Design the journal on which a toy robot's axle turns in its leg. The leg is ABS, 3.3 mm thick here, with a 4.2 mm hole that has a 0.3 mm chamfer at its outer mouth. The axle is a sleeve that ends 0.2 mm inside the leg's inner face. In its end is a 3.0 mm hexagon socket, 5.5 mm deep, which opens behind into a round space 3.8 mm across at the ledge and 7 mm long. The journal is put in from outside, after the sleeve is in place, and turns with it. At some legs its outer end lies in a recess 5.0 mm across. It has to keep the sleeve from moving sideways without pinching the leg. Expect up to 3 N across the journal at about 70 rpm, dry, and almost no torque. A child pushes it in with under 50 N and pulls it out again at around 20 N. There are four in a robot: 800,000 a year.

Everything inward of the head must pass a 4.2 mm hole, and that sets the order of sizes.

- **Journal:** 4.0 mm across, 0.2 mm free in its hole. It is 3.7 mm long for a 3.3 mm leg, which leaves 0.2 mm of play on each side. The pressure is only 3 / (4 × 3.3) = 0.23 MPa.
- **Key:** a 3 mm hexagon, 3.5 mm over its corners, so it passes the hole and turns the journal with the sleeve. Its leading corners are coned off to help it find the socket.
- **Snap:** the tip is split, with barbs 0.3 mm proud on two flats. They open behind the socket's ledge, and their 45 degree backs let go when pulled.
- **Head:** 4.8 mm across, to clear the 5.0 mm recess, and 3 mm high. It can't pass the hole, but a 0.3 mm chamfer opens the mouth to 4.2 + 2 × 0.3 = 4.8 mm, where the head meets only an edge and can wedge. So I ask the leg's designer for a chamfer of 0.1 mm. The mouth is then 4.4 mm across, and the centred head bears on a ring (4.8 - 4.4) / 2 = 0.2 mm wide. The barbs are 3 + 2 × 0.3 = 3.6 mm across and still go in easily.

Acetal runs dry on ABS and its prongs can bend repeatedly. It is injection moulded lying, so no slides are needed.

CAD program (build123d, mm):

```python
"""Axle pin."""

import math
from build123d import *

DRAFT = 0.7
PLAY = 0.2
TIGHT = 0.02
BARB, BARB_W, TIP, SPLIT, PRONG = 0.3, 1.6, 1.2, 3.5, 1  # each pin ends in two barbed prongs
LEAD_IN = 0.4
HEAD_D = 4.8
JOURNAL = 4
SMALL_HEX = 3
HEX_LENGTH = 5.5
BOX_X = 19
RAIL_T = 2
LEG_X = BOX_X + RAIL_T
FOOT_T = 3.3
SLEEVE_END = LEG_X - PLAY


def disc(d, *centres):
    with BuildSketch() as sketch:
        with Locations(*(centres or [(0, 0)])):
            Circle(d / 2)
    return sketch.sketch


def hexagon(flats, corner=0):
    with BuildSketch() as sketch:
        RegularPolygon(flats / 2, 6, major_radius=False)
        if corner:
            fillet(sketch.vertices(), corner)
    return sketch.sketch


def outline(points, corner=0):
    with BuildSketch() as sketch:
        clockwise = sum(a[0] * b[1] - a[1] * b[0] for a, b in zip(points, [*points[1:], points[0]])) < 0
        Polygon(*(points[::-1] if clockwise else points), align=None)
        if corner:
            fillet(sketch.vertices(), corner)
    return sketch.sketch


def oblong(x0, x1, y0, y1, corner=0):
    return outline([(x0, y0), (x1, y0), (x1, y1), (x0, y1)], corner)


def rise(sketch, z0, z1, draft=DRAFT, mode=Mode.ADD):
    """Extrudes a sketch from height z0 to z1; the draft narrows it on the way."""
    root = Plane((0, 0, z0), z_dir=(0, 0, z1 - z0))
    solids = extrude(sketch.moved(Location((0, 0, z0))), amount=abs(z1 - z0), dir=root.z_dir, mode=Mode.PRIVATE).solids()
    if draft:
        solids = [solid.draft([face for face in solid.faces() if abs(face.normal_at().Z) < 0.5], root, draft) for solid in solids]
    add(solids, mode=mode)


def turned(profile, mode=Mode.ADD):
    """Revolves a (radius, z) profile about z."""
    revolve(Plane.XZ * outline(profile), Axis.Z, mode=mode)


def peg(d, z0, z1, centres=((0, 0),)):
    """A straight peg from its root z0 to its chamfered tip z1."""
    way = math.copysign(1, z1 - z0)
    rise(disc(d, *centres), z0, z1 - way * LEAD_IN, 0)
    with Locations(*[Location((x, y, z1 - way * LEAD_IN / 2), (90 - 90 * way, 0, 0)) for x, y in centres]):
        Cone(d / 2, d / 2 - 0.3, LEAD_IN)


def ridge(profile):
    """Two opposite lands, toward +x and -x, from a (radius, z) profile."""
    ring = revolve(Plane.XZ * outline(profile), Axis.Z, mode=Mode.PRIVATE)
    add(ring & Box(20, BARB_W, 200, mode=Mode.PRIVATE))


def slit(hole, z0, z1, prong=PRONG):
    """Parts a shank into two prongs; the slit runs through along y."""
    half = hole / 2 - prong
    extrude(Plane.XZ * oblong(-half, half, z0, z1, 0.4), amount=hole, both=True, mode=Mode.SUBTRACT)


def barbs(hole, catch, way, split=SPLIT, prong=PRONG):
    """A split tip that clicks in behind the end of a hole. Its ramp of 45 degrees takes up the tolerances,
    and lets go at a pull of about 20 N, since the kit is taken apart for its other figures."""
    r = hole / 2
    peg(hole, catch - way * 0.2, catch + way * TIP)
    ridge([(x, catch + way * z) for x, z in ((PRONG / 4, 0), (r, 0), (r + BARB, BARB), (r + BARB, BARB + 0.15), (r - 0.2, TIP), (PRONG / 4, TIP))])
    slit(hole, catch - way * split, catch + way * 2 * TIP, prong)


def barbed_key(root, catch):
    """A small hexagon with its barbs on two flats and its leading corners coned off. Its socket is drafted, and grips only the prongs."""
    way, r = math.copysign(1, catch - root), (SMALL_HEX + TIGHT) / 2
    with BuildPart(mode=Mode.PRIVATE) as shank:
        rise(hexagon(2 * r).rotate(Axis.Z, 90), root, catch, 0)
        turned([(0, root), (r + 0.4, root), (r + 0.4, catch - way), (r + 0.02, catch), (0, catch)], Mode.INTERSECT)
    add(shank.part)
    barbs(SMALL_HEX, catch, way)


def pin_head(d, height):
    turned([(0, 0), (d / 2, 0), (d / 2, height - 0.4), (d / 2 - 0.4, height), (0, height)])


AXLE_HEAD_X = LEG_X + FOOT_T + PLAY


def axle_end(journal):
    """A journal from z = 0 down, and the hexagon that goes into an axle sleeve."""
    rise(disc(JOURNAL), 0, -journal, 0)
    barbed_key(-journal, -journal - HEX_LENGTH)


with BuildPart() as piece:
    pin_head(HEAD_D, 3)
    axle_end(AXLE_HEAD_X - SLEEVE_END)

result = piece.part
```
